- Needed: 600 a year, half for left-hand and half for right-hand corners of a driverless carrier.
- Job: hold the corner cover's top plate out beyond the frame's end rail.
- Datum: x from the vehicle's centre line, y outwards from the rail's outer face. The rail is 40 square, runs out to x 408, and its top is level with the cover plate's underside.
- The cover is held by M6 screws from above at (370, 16) and (284, 50).
- Below lie two bumper screws, M8 with 13 mm heads, at (275, 20) and (312, 27). They must be put in and tightened from above while this part is in place.
- A hinged hood moves up and down inside x 255. An antenna's stud comes down at (374, 100).
- Load: 1 kN downwards at the cover's outer edge, y 172, when someone leans on the corner. Only the two M6 screws hold the cover. Knocks are common.

This is a small cantilever, so I use a flat 8 mm S355 plate welded along its root to the rail. The root is 126 long, from x 262 to 388. One kilonewton at 172 mm gives 172 N m, and 126 × 8²/6 = 1,344 mm³ keeps the stress at 128 MPa. If someone leans at the inner end and that half of the plate bears it all, the weakest line runs through both 14 mm holes, 23.5 out, where 39 of the half's 63 mm are left. There 148.5 N m on 39 × 8²/6 = 416 mm³ makes 357 MPa, right at the steel's yield of 355. The plate's faces may just yield there, but it folds only at about 1.5 times that load.

The plate reaches 66 out where the far screw sits. From x 320 it tapers to 28 at the outer end, where the other screw needs less. The 8 mm also takes the M6 threads directly.

Two 14 mm holes stand over the bumper screws. They pass the 13 mm heads as well as the driver, so the bumper can be changed with the frame complete.

The plate has no fold and its threads go right through. Turned over, it serves the other hand, and one laser program covers all 600.

The part in build123d (millimetres):

```python
"""Gusset. x is as in the brief; y counts from the vehicle's centre, outwards negative, so the rail's outer face is at y -458."""

from build123d import *

CORNER_SCREWS = [(370, -474), (284, -508)]
GUARD_SCREWS = [(275, -478), (312, -485)]
GUSSET_T = 8
TUBE = 40
CROSS_Y = 438
GUSSET_X, GUSSET_Y = (262, 320, 388), (-524, -486)

root, (inner, knee, outer), (front, corner) = -CROSS_Y - TUBE / 2, GUSSET_X, GUSSET_Y
with BuildPart() as plate:
    with BuildSketch() as outline:
        Polygon((inner, root), (inner, front), (knee, front), (outer, corner), (outer, root), align=None)
        fillet(outline.vertices().filter_by(lambda v: v.Y < root - 1), 8)
        with Locations(*CORNER_SCREWS):
            Circle(6 / 2, mode=Mode.SUBTRACT)
        with Locations(*GUARD_SCREWS):  # the driver reaches the bumper's screws through these
            Circle(14 / 2, mode=Mode.SUBTRACT)
    extrude(amount=GUSSET_T)

result = plate.part
```
